This link joins shoulder and elbow of a 170 kg welding robot; 200 a year, indoors. Datum: shoulder axis y, z up the link, x rearward. It lies on the −y side of two reducer outputs, while forearm and load run in the plane y 0.

Shoulder output: face y −228, rim Ø280, 21 M12 on Ø244 and six M16 on Ø180, in three groups centred at 30°, 150° and 270°. Elbow output at z 1240: face y −270, rim Ø248, 18 M10 on Ø222 and six M16 on Ø166, groups at 90°, 210° and 330°. Peak torques: 13.5 and 12.3 kN·m. Both reducers are filled with grease, which an O-ring on each output's face, 124 inside and 3 thick, seals against this link.

A spring's rod end pulls 26 kN at x 284, y −185, z −12, on a pin with a Ø44 root. Ø44 stop posts point to +y at x −13, z 249 and x −6.5, z 1014. Hose and harness holders screw to both sides.

The load runs about 0.3 m beside this link, so it is twisted as well as bent. A closed section suits that: a hollow beam with 12 mm walls, roughly 300 wide and 120 deep at mid-length. Ductile iron, sand-cast on a core, gives the box, hubs and crank in one piece.

The core is held and cleared through two Ø110 windows on the +y side. Each hub has a 5 mm recess that centres on the output's rim, and a plate under the screw heads, 28 mm thick at the shoulder and 22 at the elbow. Three 12 mm ribs run between the screw groups. Both recesses are machined in one set-up, which keeps the two axes parallel.

The crank's boss holds the pin over 88 mm and ends 33 mm from the pull. The pin's root then bends with 26 × 33 = 860 N·m, or about 100 MPa. The stop posts sit in 60 mm deep sockets, so the iron takes the blow and not a screw.

The model, in FreeCAD:

```python
"""Lower arm."""

import math
import FreeCAD as App
import Part
from FreeCAD import Vector

ARM_LENGTH = 1240


def frame(origin, x_dir, z_dir):
    """The placement of a plane from its origin, x direction and normal."""
    return App.Placement(origin, App.Rotation(x_dir, z_dir.cross(x_dir), z_dir, "ZXY"))


def pos(u, v, height=0):
    return App.Placement(Vector(u, v, height), App.Rotation())


def facing(way, x=0, y=0, z=0):
    """The plane through a point that looks along "+y" or "-y"."""
    return frame(Vector(x, y, z), Vector(1, 0, 0), Vector(0, 1 if way == "+y" else -1, 0))


def back(plane, depth=0):
    """The far side of a wall of that depth."""
    return plane * App.Placement(Vector(0, 0, -depth), App.Rotation(Vector(1, 0, 0), 180))


def radial(plane, angle, r, height):
    """The plane that looks outward from a plane's normal; its x runs along that normal."""
    turn = App.Placement(Vector(0, 0, 0), App.Rotation(Vector(0, 0, 1), angle))
    return plane * turn * frame(Vector(r, 0, height), Vector(0, 0, 1), Vector(1, 0, 0))


def polar(r, angle):
    return r * math.cos(math.radians(angle)), r * math.sin(math.radians(angle))


def ring(count, pitch_d, start=None):
    return [polar(pitch_d / 2, (180 / count if start is None else start) + 360 * k / count) for k in range(count)]


def clusters(groups, count, pitch_d, step, start=0):
    return [polar(pitch_d / 2, start + 360 * g / groups + step * (k - (count - 1) / 2)) for g in range(groups) for k in range(count)]


def grid(du, dv):
    """Two or four spots, that far apart."""
    return sorted({(i * du / 2, j * dv / 2) for i in (-1, 1) for j in (-1, 1)})


CENTRE = [(0, 0)]
STOCK = 3  # on cast faces that are machined
LEAD = 0.8  # lead-in chamfers, and those of open holes
BEVEL = 1  # what facing leaves of the 45 degree bevel that is cast round a face whose rim a hand meets
CORD = 3
CORD_ROOM = 2.4
RECESS = 5  # of each link over its reducer's carrier
PITCH = {5: 0.8, 8: 1.25, 12: 1.75}
CLEARANCE = {10: 11, 12: 13.5, 16: 17.5}
HEAD = {10: 16, 12: 18, 16: 24}  # ISO 4762
J2_GEAR = {"pilot": 328, "out": 88, "hub": 280, "ring": 124,
           "carrier_screws": {12: clusters(3, 7, 244, 11, 30), 16: clusters(3, 2, 180, 20, 30)}}
J3_GEAR = {"pilot": 284, "out": 77, "hub": 248, "ring": 124,
           "carrier_screws": {10: clusters(3, 6, 222, 12, 90), 16: clusters(3, 2, 166, 22, 90)}}
J2_OUT, J2_PLATE = facing("-y", y=-140 - J2_GEAR["out"]), 28
J3_OUT, J3_PLATE = facing("-y", 0, -193 - J3_GEAR["out"], ARM_LENGTH), 22
HUB_R = 210
HUB_NEAR = -180
HOLDER_SCREWS = grid(0, 48)
ELBOW_HUB_R, ARM_WALL = 165, 12
CRANK_X, CRANK_Z = 284, -12  # in line with the shoulder axis and the pivot at the spring's other end when the link is upright
CRANK = facing("-y", CRANK_X, -306, CRANK_Z)
CRANK_BOSS = 88
CRANK_SEAT = 44
CRANK_SPOTS = ring(4, 76, 0)
ARM_PAD, ARM_HOLDER_SCREWS = frame(Vector(0, -398, 330), Vector(0, 0, 1), Vector(0, -1, 0)), grid(0, 82)
UPPER_PAD, UPPER_HOLDER_SCREWS = frame(Vector(34, -398, 946), Vector(-1, 0, 0), Vector(0, -1, 0)), grid(0, 20)
HUB_HOLDER, HUB_HOLDER_SCREWS = frame(Vector(0, -304, ARM_LENGTH - 12), Vector(0, 0, 1), Vector(0, -1, 0)), grid(0, 26)
STAND_OFF = frame(Vector(92, -250, 520), Vector(0, 0, 1), Vector(0, 1, 0))
CORE_WINDOWS, CORE_WINDOW_D, CORE_COVER_SPOTS = [facing("+y", -10, -234, 400), facing("+y", -10, -256, 860)], 110, ring(4, 132)
ARM_STOPS = [facing("+y", -13, -186, 249), facing("+y", -6.5, -202, ARM_LENGTH - 226)]
STOP_D = 44
STOP_SOCKET = 60
STOP_BOSS = 98
ZERO_MARKS = {"J2": radial(J2_OUT, 171, HUB_R, -32), "J3": radial(J3_OUT, 35, ELBOW_HUB_R, -32)}
PORTS = [(J2_OUT * pos(0, 0, 40), 44),
         *[(facing("-y", u, HUB_HOLDER.Base.y, ARM_LENGTH + v), 38) for u, v in ((28, 23), (-31, -19), (-31, -3))]]


def rounded(points):
    """A closed outline from corners (u, v) or (u, v, radius): each becomes one point, or the start, middle and end of its arc."""
    corners = []
    for before, corner, after in zip(points[-1:] + points[:-1], points, points[1:] + points[:1]):
        p = Vector(corner[0], corner[1], 0)
        if len(corner) == 2:
            corners.append([p])
            continue
        a = (Vector(before[0], before[1], 0) - p).normalize()
        b = (Vector(after[0], after[1], 0) - p).normalize()
        half = a.getAngle(b) / 2
        run, rise = corner[2] / math.tan(half), corner[2] / math.sin(half) - corner[2]
        corners.append([p + a * run, p + (a + b).normalize() * rise, p + b * run])
    return corners


def sketch(points):
    corners = rounded(points)
    edges = []
    for corner, following in zip(corners, corners[1:] + corners[:1]):
        if len(corner) == 3:
            edges.append(Part.Arc(*corner).toShape())
        if (following[0] - corner[-1]).Length > 1e-6:
            edges.append(Part.LineSegment(corner[-1], following[0]).toShape())
    return Part.Face(Part.Wire(edges))


def box(u0, u1, v0, v1, r=0):
    return [(u, v, r) if r else (u, v) for u, v in ((u0, v0), (u1, v0), (u1, v1), (u0, v1))]


def oblong(width, height, r=0):
    return box(-width / 2, width / 2, -height / 2, height / 2, r)


def pad(plane, outline, low, high, edge=0):
    """Extrudes an outline between two heights over a plane; edge rounds both rims."""
    solid = sketch(outline).extrude(Vector(0, 0, high - low))
    if edge:
        solid = solid.makeFillet(edge, [e for e in solid.Edges if abs(e.Vertexes[0].Z - e.Vertexes[-1].Z) < 1e-6])
    return solid.transformed((plane * pos(0, 0, low)).toMatrix())


def turned(profile, plane):
    """Revolves a profile of (radius, height) about the plane's normal."""
    face = sketch(profile).rotated(Vector(0, 0, 0), Vector(1, 0, 0), 90)
    return face.revolve(Vector(0, 0, 0), Vector(0, 0, 1), 360).transformed(plane.toMatrix())


def pattern(plane, spots, profile):
    """One revolved profile at each spot of a plane."""
    return [turned(profile, plane * pos(u, v)) for u, v in spots]


def boss(plane, d, low, high):
    return Part.makeCylinder(d / 2, high - low, Vector(0, 0, low)).transformed(plane.toMatrix())


def bevelled(r):
    """The rim of a round cast face with its stock, from the flank to the top."""
    return [(r, -BEVEL), (r - BEVEL - STOCK, STOCK)]


def faced_boss(plane, d, low):
    return turned([(0, low), (d / 2, low), *bevelled(d / 2), (0, STOCK)], plane)


def faced_pad(plane, outline, low):
    height = STOCK - low
    solid = sketch(outline).extrude(Vector(0, 0, height))
    solid = solid.makeChamfer(BEVEL + STOCK, [e for e in solid.Edges if e.CenterOfMass.z > height - 0.1])
    return solid.transformed((plane * pos(0, 0, low)).toMatrix())


def faced(plane, d, above=STOCK):
    return [boss(plane, d, 0, above + 0.5)]


def flat(plane, width, height, cutter=20, above=STOCK):
    """A rectangle with the corners that its cutter leaves."""
    return [pad(plane, oblong(width, height, cutter / 2), 0, above + 0.5)]


def seat(plane, d, depth):
    """An H7 bore with a lead-in."""
    # Over 100, where the boring head ends, it is sized with a grinding spindle
    r, top = d / 2, 0.5
    return [turned([(0, -depth), (r, -depth), (r, -LEAD), (r + LEAD + top, top), (0, top)], plane)]


def drilled(plane, spots, d, depth):
    r, top = d / 2, 0.5
    point = math.tan(math.radians(31))
    return pattern(plane, spots, [(0, -depth - r * point), (r, -depth), (r, top), (0, top)])


def spotfaced(plane, spots, d, above):
    return [boss(plane * pos(u, v), d, 0, above + 0.5) for u, v in spots]


def tapped(plane, spots, m, depth, pitch=0, drill_depth=0):
    pitch = pitch or PITCH[m]
    r, top = m / 2, 0.5
    point = math.tan(math.radians(31))
    core, deep = r - pitch / 2, drill_depth or depth + 3 * pitch
    return pattern(plane, spots, [(0, -deep - core * point), (core, -deep), (core, -depth), (r, -depth), (r, top), (0, top)])


def carrier_cuts(plane, gear, plate, relief, skin=2):
    """Where a link is screwed to a reducer's carrier."""
    cuts = [seat(back(plane, RECESS), gear["hub"], RECESS)]
    if gear["ring"] > relief:
        cuts.append(faced(back(plane, -CORD_ROOM), gear["ring"] + 2 * CORD, CORD_ROOM))  # O-ring step
    for m, spots in gear["carrier_screws"].items():
        cuts += [spotfaced(plane * pos(0, 0, plate), spots, HEAD[m] + 2, skin),
                 drilled(back(plane), [(u, -v) for u, v in spots], CLEARANCE[m], plate + 1)]
    return cuts


def port_cuts():
    return [tapped(plane, CENTRE, 10, 11, 1, depth) for plane, depth in PORTS]


def stop_core(plane):
    return boss(plane, STOP_D - 8, STOCK - STOP_SOCKET, 10)


def stop_cuts(plane):
    return [faced(plane, 84), seat(plane, STOP_D, STOP_SOCKET), tapped(plane * pos(0, 0, -STOP_SOCKET), CENTRE, 12, 23)]


def index_hole(axis):
    return drilled(ZERO_MARKS[axis], CENTRE, 3, 4)


def arm_beam(wall):
    """The waisted, bowed beam between the hubs, or the room that a wall leaves in it."""
    r0, r1 = HUB_R - wall, ELBOW_HUB_R - wall
    (a, b), (c, d) = polar(r0, 9), polar(r1, -6)
    y = -150
    sides = []
    for side in (-1, 1):
        points = [(side * a, b), (side * (156 - wall), 480), (side * (143 - wall), 860), (side * c, ARM_LENGTH + d)]
        (u0, v0), (u1, v1) = polar(1, 90 + side * 9), polar(1, 90 - side * 6)
        spline = Part.BSplineCurve()
        spline.interpolate(Points=[Vector(u, y, v) for u, v in points], InitialTangent=Vector(u0, 0, v0), FinalTangent=Vector(u1, 0, v1))
        sides.append(spline.toShape())
    bottom = Part.Arc(Vector(-a, y, b), Vector(0, y, -r0), Vector(a, y, b)).toShape()
    top = Part.Arc(Vector(-c, y, ARM_LENGTH + d), Vector(0, y, ARM_LENGTH + r1), Vector(c, y, ARM_LENGTH + d)).toShape()
    beam = Part.Face(Part.Wire([sides[0], top, sides[1], bottom])).extrude(Vector(0, -260, 0))

    x = -HUB_R - 10
    outer = [Vector(x, wall - 282, -220), Vector(x, wall - 380, 660), Vector(x, wall - 308, 1415)]
    inner = [Vector(x, -160 - wall, -220), Vector(x, -266 - wall, 780), Vector(x, -236 - wall, 1415)]
    bow = Part.Wire([
        Part.Arc(*outer).toShape(),
        Part.LineSegment(outer[2], inner[2]).toShape(),
        Part.Arc(*inner).toShape(),
        Part.LineSegment(inner[0], outer[0]).toShape(),
    ])
    beam = beam.common(Part.Face(bow).extrude(Vector(2 * (HUB_R + 10), 0, 0))).Solids[0]
    beam = beam.makeFillet(9, [e for e in beam.Edges if (e.Vertexes[0].Point - e.Vertexes[-1].Point).cross(Vector(0, 1, 0)).Length > 1])
    if wall:
        beam = beam.common(Part.makeBox(2 * HUB_R, 250, ARM_LENGTH - 220, Vector(-HUB_R, -400, 120)))
        beam = beam.cut(boss(facing("-y"), 2 * HUB_R - 6, 150, 400))
        beam = beam.cut(boss(facing("-y", z=ARM_LENGTH), 2 * ELBOW_HUB_R + 2, 150, 400))
    return beam


def lower_arm_casting():
    arm = arm_beam(0).cut(arm_beam(ARM_WALL))
    arm = arm.fuse(boss(J2_OUT, 2 * HUB_R - 1, -45, 20))
    arm = arm.fuse(boss(J3_OUT, 2 * ELBOW_HUB_R - 1, -37, 10))
    arm = arm.cut(Part.makeBox(600, -100 - (HUB_NEAR - 3), 600, Vector(-300, HUB_NEAR - 3, -300)))
    # The balancer's crank
    arm = arm.fuse(pad(CRANK, [(-110, -95), (-40, -52, 60), (52, -52, 50), (52, 52, 50), (-30, 52, 60), (-100, 115)], -CRANK_BOSS, -3, 6))
    arm = arm.fuse(faced_boss(CRANK, 98, -12))
    # Each hub: a dish with a boss and three ribs outside, the reducer's room inside
    for plane, gear, plate, rim, ribs, top in ((J2_OUT, J2_GEAR, J2_PLATE, 182, 90, 40), (J3_OUT, J3_GEAR, J3_PLATE, 144, 30, 34)):
        arm = arm.cut(turned([(0, plate + 2), (rim, plate + 2, 10), (rim + 12, 150), (0, 150)], plane))
        arm = arm.fuse(turned([(0, plate), (62, plate), (62, top, 4), (0, top)], plane))
        for k in range(3):
            turn = App.Placement(Vector(0, 0, 0), App.Rotation(Vector(0, 0, 1), ribs + 120 * k))
            arm = arm.fuse(pad(plane * turn, box(50, rim + 8, -6, 6), plate - 4, top - 2, 3))
        r = gear["pilot"] / 2 + 4
        arm = arm.cut(turned([(0, -60), (r, -60), (r, -RECESS, 3), (58, -RECESS), (52, 6), (0, 6)], plane))
    arm = arm.fuse(pattern(ARM_PAD, ARM_HOLDER_SCREWS, [(0, -40), (22, -40), (15, 0, 2), (0, 0)]))
    arm = arm.fuse(turned([(0, -38), (30, -38), (23, 0, 2), (0, 0)], UPPER_PAD))
    arm = arm.fuse(faced_pad(STAND_OFF, oblong(50, 84, 10), -22))
    for plane in ARM_STOPS:
        arm = arm.fuse(turned([(0, -STOP_BOSS), (18, -STOP_BOSS), (46, -66), *bevelled(38.5), (0, STOCK)], plane))
        arm = arm.cut(stop_core(plane))
    for plane in CORE_WINDOWS:
        arm = arm.fuse(faced_boss(plane, 152, -24))
        arm = arm.cut(boss(plane, CORE_WINDOW_D, -45, 10))
    arm = arm.cut(boss(CRANK, CRANK_SEAT - 8, -100, 10))
    return arm.removeSplitter()


ARM_CUTS = [
    *carrier_cuts(J2_OUT, J2_GEAR, J2_PLATE, 104), *carrier_cuts(J3_OUT, J3_GEAR, J3_PLATE, 104),
    # Crank boss, pin seat and pin screws
    faced(CRANK, 102), seat(CRANK, CRANK_SEAT, CRANK_BOSS + 1), tapped(CRANK, CRANK_SPOTS, 8, 18),
    # Cable bracket
    flat(STAND_OFF, 64, 98), tapped(STAND_OFF, HOLDER_SCREWS, 8, 14),
    *[cut for plane in ARM_STOPS for cut in stop_cuts(plane)],
    # Core windows and their cover screws
    *[cut for plane in CORE_WINDOWS for cut in (faced(plane, 156), tapped(plane, CORE_COVER_SPOTS, 5, 12))],
]
# Holders, index holes and grease ports
ARM_JIG = [tapped(ARM_PAD, ARM_HOLDER_SCREWS, 8, 16), tapped(UPPER_PAD, UPPER_HOLDER_SCREWS, 8, 16), tapped(HUB_HOLDER, HUB_HOLDER_SCREWS, 8, 14),
           index_hole("J2"), index_hole("J3"), *port_cuts()]

piece = lower_arm_casting()
for tools in ARM_CUTS + ARM_JIG:
    piece = piece.cut(tools)

result = piece
Part.show(result)
```
